A refrigerated centrifuge's hollow lid needs insulation on its cold inner plate, against condensation. Sizes in mm from the lid's middle plane (x) and the cabinet's middle (y).

- Free area: x ±260, y −247 to 205; between x ±202 it reaches forward to y −260.
- Keep clear, all standing on the plate:
  - hatch track, x ±133, from y −193 to the rear
  - bolt, x −176 to −136, y 21 to 48
  - hatch motor, x 133 to 191, y −34 to 51
  - terminal box, x −208 to −184, y 136 to 204
- Nine sleeves, 8 across with 16 mm heads, hold it down: x ±152 at y −208, −60 and 75; (−207, −47), (−137, −242), (−86, −242). Their length will suit the part.
- Leads run 9 mm above the plate.
- At most 15 W through it at 20 K.
- It may get wet. 200 a year.

Closed-cell foam sheet insulates and does not soak up water. A steel-rule die cuts outline, notches and holes in one stroke, and is cheap enough for 200 a year.

The thickness is 8 mm. The piece covers about 0.12 m², so at 0.04 W/m K and 20 K it passes 0.04 × 0.12 × 20 / 0.008 = 12 W. A 6 mm sheet would pass 16 W, and anything over 9 mm would touch the leads.

It is a single U round the hatch's track, so there are no butt joints where damp air could reach the plate. The track's notch is 268 mm wide, 1 mm clear on each side. Side notches leave 1 to 3 mm round bolt, motor and terminal box. The front edge lies at y −245 and steps forward to −258 between x ±200, to cover what room there is. Nine 9 mm holes pass over the sleeves, whose heads hold the sheet even if glue lets go.

The model, in FreeCAD:

```python
"""Lid foam. It lies round the hatch's track, with notches for bolt, junction and hatch motor."""

import FreeCAD as App
import Part
from FreeCAD import Vector

LID_FOAM_T = 8
LID_FOAM, LID_FOAM_TONGUE = (258, -245, 204), (200, -258)  # half width, front and rear edge; half width and front edge of the step forward
FOAM_SCREWS = [(x, y) for x in (-152, 152) for y in (-208, -60, 75)] + [(-207, -47), (-137, -242), (-86, -242)]
RETAINER_D = 8
HATCH_Y = 132
HATCH_SIZE, HATCH_TRAVEL = (212, 216), 195
DRIVE_Y = HATCH_Y - HATCH_TRAVEL / 2  # the middle of the rails, where pinion and bolt stand
RAIL_X = 107
RAIL_W = 26
PINION_X = 151
HATCH_MOTOR_L = 68
STOP_PAD = 3
SOLENOID_X = -156
JUNCTION_AT = (-196, 170)


def oblong(x0, x1, y0, y1, r=0):
    block = Part.makeBox(x1 - x0, y1 - y0, LID_FOAM_T, Vector(x0, y0, 0))
    if r:
        block = block.makeFillet(r, [e for e in block.Edges if e.BoundBox.ZLength > LID_FOAM_T / 2])
    return block


def holes(d, places):
    return [Part.makeCylinder(d / 2, LID_FOAM_T, Vector(x, y, 0)) for x, y in places]


STOP_Y = (HATCH_Y - HATCH_SIZE[1] / 2 - HATCH_TRAVEL - STOP_PAD, HATCH_Y + HATCH_SIZE[1] / 2 + STOP_PAD)

(half, front, rear), track = LID_FOAM, RAIL_X + RAIL_W + 1
notches = [oblong(-track, track, STOP_Y[0] - 22, rear), oblong(SOLENOID_X - 22, 0, DRIVE_Y - 15, DRIVE_Y + 15), oblong(0, PINION_X + 42, DRIVE_Y - HATCH_MOTOR_L - 2, DRIVE_Y + 18),
           oblong(JUNCTION_AT[0] - 14, JUNCTION_AT[0] + 14, JUNCTION_AT[1] - 36, rear)]

foam = oblong(-half, half, front, rear, 5)
foam = foam.fuse(oblong(-LID_FOAM_TONGUE[0], LID_FOAM_TONGUE[0], LID_FOAM_TONGUE[1], 0, 5)).removeSplitter()
for tool in notches + holes(RETAINER_D + 1, FOAM_SCREWS):
    foam = foam.cut(tool)

result = foam.removeSplitter()
Part.show(result)
```
